- Turns a small locking pawl so that its tail drops into a pocket, and keeps it there.
- Datum: the pawl's pivot. The tail points backward.
- The pawl is 1.3 mm thick; its straight back runs 5.5 mm above the pivot.
- A headed post, 4 mm across, stands 6 mm behind and 8.4 mm above the pivot, with 1.5 mm of free length under its head.
- Another member passes 11.7 mm above the pivot.
- Motion: 5.5°, tail downward.
- Force wanted: 1 N or more on the tail at both ends of that swing. The spring's reaction must not turn the pawl back.
- Indoors, never serviced; 50,000 a year.

One loop of wire round the post, with both legs on the pawl's back, needs no other anchor. The short leg reaches 6 mm forward and bears right over the pivot, so it has no lever. The long leg reaches 12 mm back and presses 18 mm behind the pivot.

The 1.5 mm under the head sets the wire: a single turn of 0.7 mm at a pitch of 0.75 mm takes 1.45 mm. The loop is 4.4 mm inside, free on the 4 mm post. The push on its legs lifts it 0.2 mm, until it bears on the post's underside, and its top stays 0.2 mm under the passing member.

It is coiled from stainless 301 with 21° less turn than the model shows, 339° instead of 360°, and lifting the long leg onto the pawl's back winds it up. The loop's 0.2 mm of lift gives back 3°; the other 18° give about 2.7 N at the long leg. When the tail has dropped 1.7 mm, some 10° of wind remain, about 1.5 N. Stainless needs no plating.

The model, in CadQuery:

```python
"""Pawl spring. One loop on a rivet of its own: the long leg presses the pawl's tail down, the short one bears over its pivot.

Origin in the middle of the loop, 6 mm behind and 8.4 mm above the pawl's pivot; x runs forward, y up. Drawn wound, with the loop centred on its post.
"""

import cadquery as cq

LOOP_WIRE = 0.7
LOOP_R = 2.55
LOOP_PITCH = 0.75
LOOP_LEGS = (12, 6)
wire = LOOP_WIRE
r = LOOP_R
pitch = LOOP_PITCH
angle = 360
legs = LOOP_LEGS

length = pitch * angle / 360
coil = cq.Wire.makeHelix(pitch, length, r, center=cq.Vector(0, 0, -length / 2)).rotate(
    cq.Vector(0, 0, 0), cq.Vector(0, 0, 1), -90
)
spring = (
    cq.Workplane("YZ", origin=(0, -r, -length / 2))
    .circle(wire / 2)
    .sweep(coil, isFrenet=True)
)

ends = spring.faces("%PLANE")
long_leg = cq.Solid.extrudeLinear(ends.faces("<Z").val(), cq.Vector(-legs[0], 0, 0))
short_leg = cq.Solid.extrudeLinear(ends.faces(">Z").val(), cq.Vector(legs[1], 0, 0))

result = spring.union(cq.Workplane(obj=long_leg)).union(cq.Workplane(obj=short_leg))
```
